A rectangular steel core is cast into epoxy inside a voltage transformer. Between gelling and -25 °C the resin shrinks about 0.4 mm per side more than the steel, and must neither squeeze the core nor crack on it.

- Core: 204 x 140 mm outside with 44 mm corner radii, window 124 x 60 mm, 55 mm wide.
- Round its outside runs a 16 x 0.5 mm steel band, with a buckle 18 mm wide and 2.5 mm thick on one top corner. Under the core the band also holds a 1.5 mm steel holder, with a 30 mm wide seat 104 mm long and four 20 mm arms that leave it sideways at its ends. An earthing strip lies beside the seat.
- A tube of 69 mm bore and 116 mm length surrounds the middle of the top limb and is filled separately.
- A live edge lies 11 mm from the bare upright legs; at least 9 mm of that must stay resin.
- The surface toward the resin must be at earth potential, through the holder.
- 3,000 a year.

The layer has to give by 0.4 mm and may be no more than 2 mm thick in the window. I take a 1.5 mm wrap, mostly of crepe paper, which compresses easily while it is dry and follows the corners. Soaked with resin it would set hard and give nothing, so a half-lapped layer of 0.06 mm polyester film tape goes over the paper, under the last layer, and is taped down at the tube and the arms. It takes 0.12 mm of the 1.5 mm. The first casting must be sawn through to see that the paper stayed dry. The wrap leaves 9.5 mm of resin to the live edge.

It is taped half-lapped round the finished core, from one end of the tube round to the other, so it stops where the tube begins. Where the holder's arms stick out, the tape can't go round. There, strips of each layer are laid along the limb, above and below the arms, and the turns on both sides bind their ends. Band, seat and earthing strip are wrapped in with the steel. The outside follows the band's taut line at 1.5 mm over it, and the buckle gets the same cover, since a bare steel corner there would press straight on the resin. The long edges are rounded to 1.5 mm.

The last layer is semiconducting tape that ends on the holder. The whole surface is then at earth potential, and any small gap that opens behind it as the resin shrinks has no voltage across it.

The part in CadQuery (millimetres):

```python
"""Core cushion. Crepe wrap over core, band, buckle and seat, from one end of the tube round to the other; it takes up the resin's shrinkage."""

from math import acos, atan2, cos, hypot, radians, sin, tan
import cadquery as cq

BASE_Y = 42
STRIP_W, BUILD, WINDOW_L, WINDOW_H, WINDOW_R, CORE_Z = 55, 40, 124, 60, 4, 84
CUSHION_T, BAND_W, BAND_T, BUCKLE_W, BUCKLE_T, BUCKLE_ARC = 1.5, 16, 0.5, 18, 2.5, 16
COIL_Z = CORE_Z + (WINDOW_H + BUILD) / 2
SEAT_Z = CORE_Z - WINDOW_H / 2 - BUILD
BEND_Y, BEND_Z, BEND_R = WINDOW_L / 2 - WINDOW_R, WINDOW_H / 2 - WINDOW_R, WINDOW_R + BUILD  # the core's outer corners
TUBE_R, TUBE_L = 34.5, 116
HOLDER_T, SEAT_W, ARM_W, ARM_R, ARM_STEP_X = 1.5, 30, 20, 5, 34
HOLDER_L = 2 * BASE_Y + ARM_W
BOND_W, BOND_T, BOND_R, BOND_ANGLE, BOND_X, BOND_STEP_Y, BOND_END_Y = 8, 0.5, 1, 30, 22, 22, 48


def core_block(grow, width):
    """The core's window, larger by grow all round."""
    return (
        cq.Workplane("XY")
        .box(width, WINDOW_L + 2 * grow, WINDOW_H + 2 * grow)
        .edges("|X")
        .fillet(WINDOW_R + grow)
    )


def banded_block(grow, width):
    """What the taut band encloses, the core and the holder's seat under it, larger by grow all round."""
    run, drop = BEND_Y - HOLDER_L / 2, BEND_R + HOLDER_T
    slope = acos(BEND_R / hypot(run, drop)) - atan2(run, drop)
    r = BEND_R + grow
    seat_y, seat_z = HOLDER_L / 2 + grow * tan(slope / 2), -BEND_Z - drop - grow
    rear = [(seat_y, seat_z), (BEND_Y + r, seat_z + (BEND_Y + r - seat_y) * tan(slope)), (BEND_Y + r, BEND_Z + r)]
    return (
        cq.Workplane("YZ", origin=(-width / 2, 0, 0))
        .polyline(rear + [(-y, z) for y, z in reversed(rear)])
        .close()
        .extrude(width)
        .edges("|X and (<Y or >Y)")
        .fillet(r)
    )


def buckle(grow):
    """The band's buckle, larger by grow all round. It lies on the rear top corner, where the resin is thickest."""
    width = BUCKLE_W + 2 * grow
    inner, outer = BEND_R - grow, BEND_R + BUCKLE_T + grow
    start, end = 45 - BUCKLE_ARC / 2, 45 + BUCKLE_ARC / 2

    def at(r, angle):
        return (BEND_Y + r * cos(radians(angle)), BEND_Z + r * sin(radians(angle)))

    return (
        cq.Workplane("YZ", origin=(-width / 2, 0, 0))
        .moveTo(*at(inner, start))
        .threePointArc(at(inner, 45), at(inner, end))
        .tangentArcPoint(at(outer, end), relative=False)
        .threePointArc(at(outer, 45), at(outer, start))
        .tangentArcPoint(at(inner, start), relative=False)
        .close()
        .extrude(width)
    )


def make_band_space():
    """The taut band and its buckle, with the gap under the band, reaching halfway into the core."""
    return (
        banded_block(BAND_T, BAND_W)
        .cut(core_block(BUILD / 2, BAND_W))
        .union(buckle(0), clean=False)
    )


def make_earth_strip():
    """Earths the core once: it is soldered to the scraped outer turn of both halves, and to the holder."""
    foot = BOND_STEP_Y + HOLDER_T / tan(radians(BOND_ANGLE))
    shift = BOND_T / 2 * tan(radians(BOND_ANGLE / 2))
    upper = [(BOND_STEP_Y + shift, BOND_T), (foot + shift, BOND_T - HOLDER_T)]
    lower = [(BOND_STEP_Y - shift, 0), (foot - shift, -HOLDER_T)]

    def bend(point):
        return cq.selectors.NearestToPointSelector((0, *point))

    return (
        cq.Workplane("YZ", origin=(-BOND_W / 2, 0, 0))
        .polyline([
            (-BOND_STEP_Y, BOND_T), *upper, (BOND_END_Y, BOND_T - HOLDER_T),
            (BOND_END_Y, -HOLDER_T), *reversed(lower), (-BOND_STEP_Y, 0),
        ])
        .close()
        .extrude(BOND_W)
        .edges(bend(lower[0]) + bend(upper[1]))
        .fillet(BOND_R)
        .edges(bend(upper[0]) + bend(lower[1]))
        .fillet(BOND_R + BOND_T)
    )


def make_holder_seat():
    """The flat of the core holder, out to where its arms step up, clear of the cushion."""
    return (
        cq.Workplane("XY")
        .box(SEAT_W, 2 * BASE_Y, HOLDER_T, centered=(True, True, False))
        .pushPoints([(0, -BASE_Y), (0, BASE_Y)])
        .box(2 * ARM_STEP_X, ARM_W, HOLDER_T, centered=(True, True, False))
        .edges("|Z")
        .filter(lambda e: abs(e.Center().x) < (SEAT_W / 2 + ARM_STEP_X) / 2)
        .fillet(ARM_R)  # the holder's inner corners, which lie under the wrap
    )


width = STRIP_W + 2 * CUSHION_T
cushion = (
    banded_block(BAND_T + CUSHION_T, width)
    .cut(core_block(-CUSHION_T, width))
    .faces("<X or >X")
    .edges()
    .fillet(CUSHION_T)
    .union(buckle(CUSHION_T))
)

result = (
    cushion
    .cut(core_block(BUILD, STRIP_W).cut(core_block(0, STRIP_W)))
    .cut(make_band_space(), clean=False)
    .cut(make_holder_seat().translate((0, 0, SEAT_Z - HOLDER_T - CORE_Z)), clean=False)
    .cut(make_earth_strip().translate((BOND_X, 0, SEAT_Z - BOND_T - CORE_Z)), clean=False)
    .cut(cq.Workplane("XY", origin=(0, 0, COIL_Z - CORE_Z)).box(2 * TUBE_R, TUBE_L, 2 * TUBE_R), clean=False)
)
```
